Design the mount that holds a submersible motor on the wet side of a bulkhead in a rescue buoy's jet drive. Heights are from the bulkhead's seat. The seat has a 58 mm recess, 5 mm deep, and M4 threads on a 38.5 mm radius at 0, 90, 180 and 270 degrees, inside an 88 mm cup. The motor is 61 mm in diameter. Its rear face stands 16 mm up, with four M4 threads on a 15 mm radius at 45 degrees to the axes. Three 5 mm phase leads leave that face at 21 mm radius, at 205, 270 and 335 degrees, and run straight to glands in the bulkhead. The motor pushes with 170 N and reacts 2.8 N m. Everything is flooded with sea water and must drain ashore, where the axis lies level and either 90 or 270 degrees points straight down. Intake openings begin 26 mm up, so the mount should stay slim there. Yearly need: 1,200.

Motor and bulkhead must share one axis, because the impeller turns close to its duct. A turned part gives that directly: 6061 bar, with the pilot turned first and then the socket, anodised against the sea.

A 57.9 mm pilot, 2 mm long, enters the bulkhead. A 61.1 mm socket, 22 mm deep, takes the motor, so the four small screws do not have to hold it straight. Peak torque loads each of them with 2.8 / (4 x 0.015) = 47 N.

The body is 68 mm across, which leaves a wall of about 3.5 mm round the motor. The 86 mm flange is 4 mm thick and gives the M4 cap heads 1 mm of clearance from the body. Under the 4 mm floor a 53 mm hollow gives the motor screws and the leads room. The leads pass the floor in 6.5 mm holes. Four 5 mm radial holes drain the hollow. They lie at 0, 90, 180 and 270 degrees, in line with the flange's screws, because at 45 degrees to the axes about 6 mm of sea water would stay below them ashore. The screw heads reach 8 mm up, and would stand before half of a hole centred there; with the centres 9 mm up they leave most of each hole open. All but a few drops run out, whichever way up the buoy stands.

The part in build123d (millimetres):

```python
"""Motor bracket."""

import math
from build123d import *

CLEAR = {3: 3.4, 4: 4.5, 5: 5.5}
EDGE = 0.5
BAR_ANGLES = range(0, 360, 90)  # of the flange's screws and the drains, one of which is lowest ashore
WET_FACE = 792
PILOT_D = 58
PILOT_L = 2
SLIP = 0.1
LEAD_R = 21
LEAD_ANGLES = (205, 270, 335)
LEAD_HOLE = 6.5
MOTOR_STATION = 808
MOTOR_CAN_D = 61
MOTOR_SCREW_R = 15
BRACKET_D, BRACKET_END = 68, 830
BRACKET_FLANGE_D, BRACKET_T, BRACKET_HOLLOW_D, BRACKET_SCREW_R, DRAIN_D = 86, 4, 53, 38.5, 5
DRAIN_Z = 9  # the flange's screw heads reach 8 up, and leave most of each drain open
DIAGONALS = range(45, 360, 90)


def polar(radius, angle):
    return radius * math.cos(math.radians(angle)), radius * math.sin(math.radians(angle))


def radial(radius, angle, z):
    """A place on a round face about the z axis, its own z pointing outward."""
    return Rot(0, 0, angle) * Location((radius, 0, z), (0, 90, 0))


def turned(*points):
    """A solid of revolution about z, from (radius, z) corners."""
    with BuildPart() as body:
        with BuildSketch(Plane.XZ):
            Polygon(*points, align=None)
        revolve(axis=Axis.Z)
    return body.part


BRACKET_SCREWS = [polar(BRACKET_SCREW_R, a) for a in BAR_ANGLES]
MOTOR_SCREWS = [polar(MOTOR_SCREW_R, a) for a in DIAGONALS]
LEADS = [polar(LEAD_R, a) for a in LEAD_ANGLES]


def bracket_outline():
    """(radius, z) of the motor bracket, from the face that stands on the bulkhead: the outside, the motor's socket, and the hollow under its floor."""
    pilot, flange, r, socket, hollow = (PILOT_D - SLIP) / 2, BRACKET_FLANGE_D / 2, BRACKET_D / 2, (MOTOR_CAN_D + SLIP) / 2, BRACKET_HOLLOW_D / 2
    end, floor = BRACKET_END - WET_FACE, MOTOR_STATION - WET_FACE
    return ([(pilot - EDGE, -PILOT_L), (pilot, EDGE - PILOT_L), (pilot, 0), (flange - EDGE, 0), (flange, EDGE), (flange, BRACKET_T), (r, BRACKET_T), (r, end - 1), (r - 1, end)],
            [(socket + EDGE, end), (socket, end - EDGE), (socket, floor)], [(hollow, floor - BRACKET_T), (hollow, -PILOT_L)])


outside, socket, hollow = bracket_outline()
with BuildPart() as bracket:
    add(turned(*outside, *socket, (0, socket[-1][1]), (0, hollow[0][1]), *hollow))
    with Locations(*BRACKET_SCREWS, *MOTOR_SCREWS):
        Hole(CLEAR[4] / 2)
    with Locations(*LEADS):
        Hole(LEAD_HOLE / 2)
    with Locations(*[radial(BRACKET_D / 2, a, DRAIN_Z) for a in BAR_ANGLES]):
        Cylinder(DRAIN_D / 2, 20, mode=Mode.SUBTRACT)

result = bracket.part
```
